- Keeps a gear 7 mm away from the ball bearing beside it, on a 15 mm shaft.
- One face meets the inner ring of a 15 x 32 x 9 bearing, whose shoulder is 20.4 across. It must not touch the outer ring or the seal.
- The other face meets the flat side of a steel gear.
- In two of its three places it is slid on over a gear seat that is ground 0.03 oversize.
- It turns with the shaft, up to 3,060 rpm, in oil or grease.
- Thrust from the gears: about 640 N.
- Three in each machine, so 180 a year.

A plain ring is enough, turned from C45 bar in one chucking and parted off, then blackened.

The outside is 20, just under the bearing's 20.4 shoulder, so it bears on the inner ring alone. The bore is 15.2 and slips over the oversize gear seat by hand. The remaining play is harmless, because the ring only sets a distance.

That makes the 7 length the one size to watch, with both faces square to the bore. Edges are broken by 0.3, which leaves about 100 mm² of contact. The 640 N thrust presses it with some 6 MPa, so the ring needs no hardening.

The model, in FreeCAD:

```python
"""Gear spacer."""

import FreeCAD as App
import Part
from FreeCAD import Vector

SPACER_T = 7

ring = Part.makeCylinder(20 / 2, SPACER_T).cut(Part.makeCylinder(15.2 / 2, SPACER_T))

# with the standing edges broken
rims = [e for e in ring.Edges if isinstance(e.Curve, Part.Circle)]
result = ring.makeChamfer(0.3, rims)
Part.show(result)
```
